- Job: tie a folding leg of a music stand to the lower end of its post, so that the leg cannot spread further.
- Datum: the vertical plane through the post's axis and the leg's centreline. The brace lies on one side of it.
- At the post it pivots on a 5 mm rivet against the side of a 30 mm tube, 15 mm from the datum plane.
- At the leg it pivots on a 5 mm rivet against the side of a 20 mm tube, 10 mm from the plane.
- With the leg spread, the leg's pivot is 178.6 mm out from the post's axis and 60.2 mm above the post's pivot.
- It swings 60° when the stand folds.
- Pull: 145 N.
- Three per stand, so 150,000 a year.

The two pivots lie 188.5 mm apart, and the brace works in tension, so a flat strip will do. It is 15 x 2.5 mm steel DC01. Beside each 5.2 mm hole 24.5 mm² remain, so 145 N gives 6 MPa.

The tubes' sides differ by 5 mm, and a straight strip would lie askew on both rivets. I crank the middle by 5 mm, about 3.2°, so that both ends lie flat against their tubes. Even if the whole 5 mm acted as a lever, the bending would be 0.73 N m, or 46 MPa in the full strip and 71 MPa beside a hole.

At this number a progressive die pierces, rounds, cranks and parts it in one pass. The ends are round about the holes, so no corner sticks out as the brace swings.

The part in CadQuery (millimetres):

```python
"""Brace, drawn lying down, not from the brief's datum plane.

The origin is midway between the pivots, x runs along the strip's flat middle
and z through its thickness. With +z away from the datum plane, the +x end
goes to the leg.
"""

from math import asin, cos, degrees, radians, sin, sqrt, tan
import cadquery as cq

OUTER_D = 30
LEG_D = 20
BRACE_SPAN, BRACE_W, BRACE_T, BRACE_FLAT, BRACE_BEND = 188.5, 15, 2.5, 50, 2.5
RIVET_HOLE = 5.2
BRACE_MIDDLE = sqrt((BRACE_SPAN - 2 * BRACE_FLAT) ** 2 + ((OUTER_D - LEG_D) / 2) ** 2)
BRACE_CRANK = degrees(asin((OUTER_D - LEG_D) / 2 / BRACE_MIDDLE))

crank, reach = radians(BRACE_CRANK), BRACE_FLAT + BRACE_W
x, z = BRACE_MIDDLE / 2 + reach * cos(crank), reach * sin(crank)
dx, dz = BRACE_T / 2 * sin(crank), BRACE_T / 2 * cos(crank)

# Both faces of the strip bend about the same centre
inner, outer = BRACE_BEND, BRACE_BEND + BRACE_T
bend_z = BRACE_BEND + BRACE_T / 2
bend_x = BRACE_MIDDLE / 2 - bend_z * tan(crank / 2)


def right(radius, angle):
    """Point on the right bend, at an angle from its flat middle."""
    return bend_x + radius * sin(angle), bend_z - radius * cos(angle)


def left(radius, angle):
    """Point on the left bend, the right one turned half round."""
    px, pz = right(radius, angle)
    return -px, -pz


# Cranked strip, seen from the side
strip = (
    cq.Workplane("XZ")
    .moveTo(-x - dx, -z + dz)
    .lineTo(*left(outer, crank))
    .threePointArc(left(outer, crank / 2), left(outer, 0))
    .lineTo(*right(inner, 0))
    .threePointArc(right(inner, crank / 2), right(inner, crank))
    .lineTo(x - dx, z + dz)
    .lineTo(x + dx, z - dz)
    .lineTo(*right(outer, crank))
    .threePointArc(right(outer, crank / 2), right(outer, 0))
    .lineTo(*left(inner, 0))
    .threePointArc(left(inner, crank / 2), left(inner, crank))
    .lineTo(-x + dx, -z - dz)
    .close()
    .extrude(BRACE_W, both=True)
)

# Rounded outline and rivet holes, square to the end flats
flats = cq.Plane(
    origin=(0, 0, 0),
    xDir=(cos(crank), 0, sin(crank)),
    normal=(-sin(crank), 0, cos(crank)),
)
outline = (
    cq.Workplane(flats)
    .slot2D(BRACE_SPAN + BRACE_W, BRACE_W)
    .rarray(BRACE_SPAN, 1, 2, 1)
    .circle(RIVET_HOLE / 2)
    .extrude(BRACE_W, both=True)
)
brace = strip.intersect(outline)

result = brace
```
